A closed breaker must stop its truck from being cranked. A cup in the mechanism rises 26 mm on closing, and this part, fixed to a flat on it, must then block a sliding rod. Datum is the centre of the M8 hole in that flat, breaker open; the flat is 30 mm wide and runs from 6 mm below the hole's centre to 16 mm above it. The rod's axis is 140 mm to the left and 30 mm up; it is 12 mm thick with a 7 mm neck, 15 mm long, that starts 9 mm in front of the flat. Above it runs a bar 6 mm wide, its underside 41 mm up. Someone leaning on the crank pushes the rod backwards with 400 N; a fixed stop stands 0.5 mm behind the flat's plane, 12 mm up, in line with the rod. The cup may be set 3 mm higher or lower. It stops hard 10,000 times. 600 a year.

Open, the part must lie under the rod; closed, it must straddle the neck. That makes an arm with an upright fork at its end, cut from 6 mm S235. The prongs end 20 mm up, 4 mm below the rod, so a cup set 3 mm high still clears it. The slot is 9 mm wide and 24 mm deep: it passes the neck and the bar above, while the 12 mm rod catches on both prongs.

The arm is 24 mm deep. Alone, 400 N would bend it at about 350 MPa where it leaves the flat, beyond yield. With the stop it gives 0.5 mm, at some 60 MPa, and then rests.

One M8 screw holds it on. Two 5 mm dowels, 22 mm apart, take the jolt at each opening, so the screw is not sheared; their holes are reamed together with the cup's. Laser cutting gives the outline, and zinc the finish.

CAD program (build123d, mm):

```python
"""Interlock fork. Two dowels in the spring cup take its inertia at each opening; the screw only holds it on.
The brief's datum, the screw's hole, lies at (0, 560); y points up, and z forward from the cup's flat at z = 0."""

from build123d import *

def grid(us, vs):
    return [(u, v) for u in us for v in vs]


def both(size):
    return (-size, size)


ZERO = (0, 0)
RIGHT = (1, 0, 0)
REAR = (0, 1, 0)
UP = (0, 0, 1)
GRIP = 0.03
SCREW_X = -140
LOCK_ROD_Z = 590
FORK_T, FORK_Z, FORK_TIP = 6, 560, LOCK_ROD_Z - 10  # it works over the 3 each way by which the cup is set
FORK_SCREW, FORK_DOWELS, DOWEL_D = (0, FORK_Z), grid(both(11), [FORK_Z]), 5
NECK_D = 7
CUT = Mode.SUBTRACT
PLANES = {"X": Plane.YZ, "Y": Plane.XZ, "Z": Plane.XY}
WAYS = {"X": Vector(RIGHT), "Y": Vector(REAR), "Z": Vector(UP)}


def outline(*corners):
    """A sketch through corners (u, v) or (u, v, radius)."""
    points = [c[:2] for c in corners]
    if sum(a[0] * b[1] - b[0] * a[1] for a, b in zip(points, points[1:] + points[:1])) < 0:
        points.reverse()
    with BuildSketch() as sketch:
        Polygon(*points, align=None)
        for u, v, radius in (c for c in corners if len(c) == 3):
            fillet(sketch.vertices().sort_by_distance((u, v, 0))[0], radius)
    return sketch.sketch


def panel(u0, u1, v0, v1, radius=0):
    with BuildSketch() as sketch:
        with Locations(((u0 + u1) / 2, (v0 + v1) / 2)):
            RectangleRounded(u1 - u0, v1 - v0, radius) if radius else Rectangle(u1 - u0, v1 - v0)
    return sketch.sketch


def window(centre, width, height, radius=0):
    return panel(centre[0] - width / 2, centre[0] + width / 2, centre[1] - height / 2, centre[1] + height / 2, radius)


def prism(axis, start, end, sketch, mode=Mode.ADD):
    """Extrudes a sketch along X (drawn in y, z), Y (x, z) or Z (x, y)."""
    extrude(Pos(WAYS[axis] * start) * (PLANES[axis] * sketch), amount=end - start, dir=WAYS[axis], mode=mode)


def rounds(axis, start, end, diameter, centres=(ZERO,), mode=Mode.ADD):
    with BuildSketch() as sketch:
        with Locations(*centres):
            Circle(diameter / 2)
    prism(axis, start, end, sketch.sketch, mode)


def holes(axis, start, end, diameter, centres=(ZERO,)):
    rounds(axis, start, end, diameter, centres, CUT)


low, high, tip = FORK_Z - 12, FORK_Z + 12, FORK_TIP
with BuildPart() as fork:
    prism("Z", 0, FORK_T, outline((20, low), (20, high), (SCREW_X + 14, high, 4), (SCREW_X + 14, tip), (SCREW_X - 14, tip), (SCREW_X - 14, low - 6, 4), (SCREW_X + 40, low - 6), (SCREW_X + 60, low)))
    prism("Z", 0, FORK_T, window((SCREW_X, tip), NECK_D + 2, 48, 3), CUT)
    holes("Z", 0, FORK_T, 8.5, [FORK_SCREW])
    holes("Z", 0, FORK_T, DOWEL_D - GRIP, FORK_DOWELS)

result = fork.part
```
